A sealed 15 W computer sits on top of a 1.5 mm aluminium shelf. Your part goes under the shelf and hands its heat to a fan's air, in a duct that rain may enter. Take the middle of the shelf's underside as datum, x across the aircraft. The sink has to pass down through a 62 x 54 mm opening, long side along x, and may be up to 18 mm high. A 50 x 50 x 10 mm fan sits against its lower face and blows up into it; the air must leave to the left and right. Four M3 screws on a 40 x 40 mm square come up through the fan into the computer and clamp the whole stack, so they have to pass through the sink. Air up to 40 °C. 120 a year.

Fan air arrives from below and has to leave along x, so the channels run the full 58 mm in that direction and are open at both ends. The block is 58 x 47 x 16 mm, which clears the opening by 2 mm at each end and 3.5 mm at each side.

I mill it from 6061-T6. At 120 a year an extrusion die isn't worth having. Six gaps, 4.4 mm wide and 13 mm deep, let a 4 mm cutter reach the floor without being too slender. Five fins of 1.5 mm stand between them on a 3 mm base, which spreads the heat.

The two outer walls stay thick, at 6.5 mm. The clamping screws run through them in 3.4 mm holes, so the force goes down solid metal and can't bend a fin. Their ends also give the fan's frame a firm seat.

The part in CadQuery (millimetres):

```python
"""Heat sink. Its fins point to +z."""

import cadquery as cq

CLEAR = {2.5: 2.9, 3: 3.4, 4: 4.5}  # clearance holes
FAN_PITCH = 40
SINK_SIZE, SINK_BASE, SINK_GAPS, SINK_GAP, SINK_PITCH = (58, 47, 16), 3, 6, 4.4, 5.9

result = (
    cq.Workplane("XY")
    .box(*SINK_SIZE, centered=(True, True, False))
    .faces(">Z")
    .workplane()
    .rarray(SINK_SIZE[0], SINK_PITCH, 1, SINK_GAPS)
    .rect(SINK_SIZE[0], SINK_GAP)
    .cutBlind(SINK_BASE - SINK_SIZE[2])
    .rarray(FAN_PITCH, FAN_PITCH, 2, 2)
    .hole(CLEAR[3])
)
```
